A telescopic strut hides a light tension spring that helps to lift a drone's landing leg, and this is its outer half. Along the strut from its upper pin, a yoke has a 9.1 mm socket from 5 to 14 mm; a spring seat with a 1 mm flange fills its bottom and puts a 6.8 mm spigot 2 mm into this part, and the spring pulls the seat against it with 2.4 N. A 6.5 mm plunger slides inside, its upper end moving between 46 mm with the leg down and 8 mm at the emergency stop, where the lower pin is 101.7 mm away and needs 12 mm kept free around it. A guide bush with a 9.05 mm seat closes the lower end and adds 1.5 mm. It works outdoors, and 2,000 are needed a year.

The sleeve guides the plunger and carries almost no load, so a sawn length of tube is enough. Aluminium 6061-T6 is light, and tumbling and anodising give it smooth ends and protection outdoors.

The 9 mm outside fits both yoke and bush with room for glue. A 1 mm wall leaves a 7 mm bore, which takes the seat's spigot with 0.2 mm of play and clears the plunger by 0.25 mm all round.

The length is 77 mm, from the seat's flange at 6 mm to 83 mm. With the leg down, 37 mm of plunger is still inside, more than five of its diameters, so the strut stays straight. At the emergency stop the bush ends 17 mm from the lower pin, outside the space kept free. The upper 8 mm is glued into the yoke, which easily holds the spring's 2.4 N.

The model, in OpenSCAD:

```openscad
// Strut sleeve, drawn upward from its lower end: z = 0 lies 83 mm from the strut's upper pin, and z = 77 lies 6 mm from it.

$fn = 96;

SLEEVE_D = 9;
SLEEVE_L = 77;
SLEEVE_WALL = 1;

eps = 0.01;

difference() {
    cylinder(d = SLEEVE_D, h = SLEEVE_L);
    translate([0, 0, -eps])
        cylinder(d = SLEEVE_D - 2 * SLEEVE_WALL, h = SLEEVE_L + 2 * eps);
}
```
